One bolt for all five pivots of a surgical pin cutter, so 10,000 a year.

At each pivot, a middle piece 9.6 mm thick turns between two outer layers. The whole stack is 19.2 mm thick, with 11 mm H7 bores and a countersink 12 mm wide at the head's side. The joint must stay free when fully tightened: 0.06 mm of side play, and 0.02 to 0.08 mm on the diameter. At the back go a washer 1.6 mm thick and an M8 all-metal lock nut 8 mm high, tightened to 10 N m.

The worst pivot carries 42 kN across the bolt, from the middle piece to the outer two. Two of the pivots come to 16 mm apart when the cutter opens, and their heads must pass without touching. Washing and steam at 134 °C follow every use.

Tight nut and free joint call for a shoulder bolt: the nut pulls its washer against the shoulder's end, not against the stack. The shoulder is 19.26 mm long for the side play and 10.96 mm in diameter, which gives 0.04 mm in the bore. In double shear, 42,000 / (2 × 94.3) = 223 MPa.

At 10,000 a year, cold heading and thread rolling pay. The bolt is 420 stainless, hardened to 48 HRC, and then the shoulder is ground to diameter and length.

The head is a 14 mm hexagon, 6.5 mm high. Its corners are rounded to 15.6 mm across, so two heads pass at 16 mm centres. A 0.5 mm fillet under the head relieves the corner and fits the countersink.

The M8 end is 13 mm long, which takes the washer and nut with 3.4 mm to spare. Its thread stops 1.25 mm short of the shoulder, to give the rolling dies a run-out.

The part in FreeCAD (millimetres):

```python
"""Pivot bolt. The nut draws its washer against the shoulder, so the joint stays free."""

import math

import FreeCAD as App
import Part
from FreeCAD import Vector

JAW_T, STRAP_T = 9.6, 4.8  # ground from 10 and 5 plate
HEX_AF, HEX_CORNERS, HEX_H, CROWN_D, CROWN_H = 14, 15.6, 6.5, 12, 1
BORE, BORE_PLAY = 11, 0.04  # H7/e7 running fit
SIDE_PLAY = 0.06
ROOT_R = 0.5  # fillet under a head, cleared by a countersink
BOLT_M, BOLT_PITCH, BOLT_END, BOLT_CHAMFER = 8, 1.25, 13, 0.8  # rolled end for an ISO M8 nut
SHOULDER_D = BORE - BORE_PLAY
BOLT_BLANK = BOLT_M - 0.65 * BOLT_PITCH
HEAD_T = JAW_T + 2 * STRAP_T
SHOULDER_L = HEAD_T + SIDE_PLAY

corner, shoulder, blank, r = HEX_CORNERS / 2, SHOULDER_D / 2, BOLT_BLANK / 2, BOLT_M / 2
run_out, end = -SHOULDER_L - BOLT_PITCH, -SHOULDER_L - BOLT_END


def turned(profile):
    """Revolves a closed profile of (radius, z) points about the Z axis."""
    points = [Vector(0, radius, z) for radius, z in profile]
    face = Part.Face(Part.makePolygon(points + points[:1]))
    return face.revolve(Vector(0, 0, 0), Vector(0, 0, 1), 360)


crown = turned([(0, 0), (corner, 0), (corner, HEX_H - CROWN_H), (CROWN_D / 2, HEX_H), (0, HEX_H)])
hex_r = HEX_AF / math.cos(math.pi / 6) / 2
hexagon = Part.makePolygon(
    [Vector(hex_r * math.cos(i * math.pi / 3), hex_r * math.sin(i * math.pi / 3), 0) for i in range(6)]
    + [Vector(hex_r, 0, 0)]
)
head = Part.Face(hexagon).extrude(Vector(0, 0, HEX_H)).common(crown)
shank = turned(
    [(0, 0), (0, end), (r - BOLT_CHAMFER, end), (r, end + BOLT_CHAMFER), (r, run_out), (blank, run_out),
     (blank, -SHOULDER_L), (shoulder, -SHOULDER_L), (shoulder, 0)]
)


def ring(shape, radius, z):
    """Selects the circular edge of this radius at height z."""
    return [
        e for e in shape.Edges
        if isinstance(e.Curve, Part.Circle)
        and abs(e.Curve.Radius - radius) < 1e-4
        and abs(e.Curve.Center.z - z) < 1e-4
    ]


bolt = head.fuse(shank).removeSplitter()
bolt = bolt.makeFillet(ROOT_R, ring(bolt, shoulder, 0) + ring(bolt, blank, -SHOULDER_L))

result = bolt
Part.show(result)
```
